- Holds the cable gland where a mains lead leaves a museum bench, so that a tug never reaches the wiring.
- Datum: back face and lower edge of the bench's maple apron.
- The apron's back is flat for 30 mm above its lower edge; the underside of the bench top is there.
- Two 2.9 × 13 pan-head screws go into the apron 15 mm above the edge, 26 mm apart.
- Gland M16, pointing down, with a locknut 19 across flats that must be reached with a spanner. Lead 8 mm.
- Tug: 100 N straight down.
- Children can reach it from below.
- 4 a year.

A tug of 100 N on a gland behind the apron wants to peel the bracket off, so the lever is kept short. The bracket is an L of 1.5 mm aluminium 5052, laser-cut and folded once: 44 mm wide, 44 mm high and 32 mm deep.

The gland's 16.2 mm hole is 16 mm from the apron. Nearer, the locknut's corners, 11 mm from its centre, would soon meet the bend. At the fold the stress is 100 × 15.3 / (44 × 1.5² / 6) = 93 MPa, about half of the sheet's yield. The apron's lower edge is the pivot, so the two screws share 1,600 / 15 = 107 N of pull.

The screw holes are 32 mm above the shelf's underside, which puts that face 17 mm below the apron, where a spanner reaches the nut. The top stays 3 mm under the bench.

The shelf's free corners have a 10 mm radius, and the part is tumbled to take off sharp edges.

The model, in build123d:

```python
"""Lead bracket. y = 0 is the apron's back face; z = 0 is the shelf's underside, 17 mm below the apron's lower edge."""

from build123d import *

CLEAR = {3: 3.4, 4: 4.5, 5: 5.5, 6: 6.6, 8: 9}
SHEET = 1.5
BEND_R = 1.5
GLAND_D = 16
BRACKET_W = 44
BRACKET_L = 32
BRACKET_H = 44
BRACKET_R = 10
GLAND_OUT = 16
BRACKET_SCREWS = ((-13, 32), (13, 32))
FRONT = Rot(90, 0, 0)


def folded(points, thickness, width):
    """Sheet along x whose middle line runs through these (y, z)."""
    with BuildPart() as sheet:
        with BuildSketch(Plane.YZ):
            with BuildLine() as middle:
                FilletPolyline(*points, radius=BEND_R + thickness / 2)
            trace(middle.line, line_width=thickness)
        extrude(amount=width / 2, both=True)
    return sheet.part


with BuildPart() as bracket:
    add(folded([(SHEET / 2, BRACKET_H), (SHEET / 2, SHEET / 2), (BRACKET_L, SHEET / 2)], SHEET, BRACKET_W))
    fillet(bracket.edges().filter_by(Axis.Z).group_by(Axis.Y)[-1], BRACKET_R)
    with Locations((0, GLAND_OUT)):
        Hole((GLAND_D + 0.2) / 2)
    with Locations(*[Pos(x, 0, z) * FRONT for x, z in BRACKET_SCREWS]):
        Hole(CLEAR[3] / 2)

result = bracket.part
```
